We need a part that grips the end of a toothed drive belt on a ceiling-mounted medical stand. The belt is T10: 10 mm pitch, 50 mm wide, 4.5 mm thick in all, with gaps between its teeth 3.5 mm wide and 2.5 mm deep. Each tooth bears 5.1 N per mm of width. The worst pull is 2,600 N, when the brake drops.

The part lies against the toothed side, on a flat seat 80 mm wide. A 5 mm plate presses on the belt from the other side. Seat to passing machinery is 14 mm, and part, belt and plate share it. At other belt ends it sits the other way up, between belt and plate. No screw may pass through the belt. Dry, indoors. 480 a year.

One tooth bears 5.1 × 50 = 255 N, so 2,600 N needs eleven. I give the jaw twelve ribs at 10 mm pitch, good for 3,060 N, which makes it 120 mm long.

The height is tight: 14 less 4.5 for the belt and 5 for the plate leaves 4.5 mm below the tooth tips. A 2.5 mm floor leaves 2 mm free. The ribs are 3.5 mm wide and rise 2.5 mm to fill the gaps.

Six 5.5 mm holes for M5 stand at ±31.5 mm, 3.75 mm outside the belt's edges. Along the jaw they sit at 0 and ±40 mm, between ribs, so the ribs run straight across the full 80 mm and a cutter passes in one stroke. It is sawn from aluminium flat bar, milled, drilled and anodised. Being flat behind and symmetrical, it works either way up.

The model, in CadQuery:

```python
"""Belt jaw."""

import cadquery as cq

SIDES = (-1, 1)  # near, far
CLEARANCE = {3: 3.4, 4: 4.5, 5: 5.5, 6: 6.6, 8: 9, 10: 11, 12: 13.5}  # ISO 273 medium

BELT_PITCH = 10
JAW_ROOT, JAW_RIB, JAW_T = 2.5, 3.5, 5  # twelve teeth of each belt end are held, and no screw passes through a belt

across, along = 80, 120
holes = [(s * 31.5, y) for s in SIDES for y in (-40, 0, 40)]
m = 5

jaw = cq.Workplane("XY").box(across, along, JAW_ROOT, centered=(True, True, False))

# What stands between the teeth of a belt that lies on a jaw.
ribs = (
    cq.Workplane("XY", origin=(0, 0, JAW_ROOT))
    .rarray(1, BELT_PITCH, 1, along // BELT_PITCH)
    .rect(across, JAW_RIB)
    .extrude(JAW_T - JAW_ROOT)
)

result = (
    jaw.union(ribs)
    .copyWorkplane(cq.Workplane("XY", origin=(0, 0, JAW_T)))
    .pushPoints(holes)
    .hole(CLEARANCE[m])
)
```
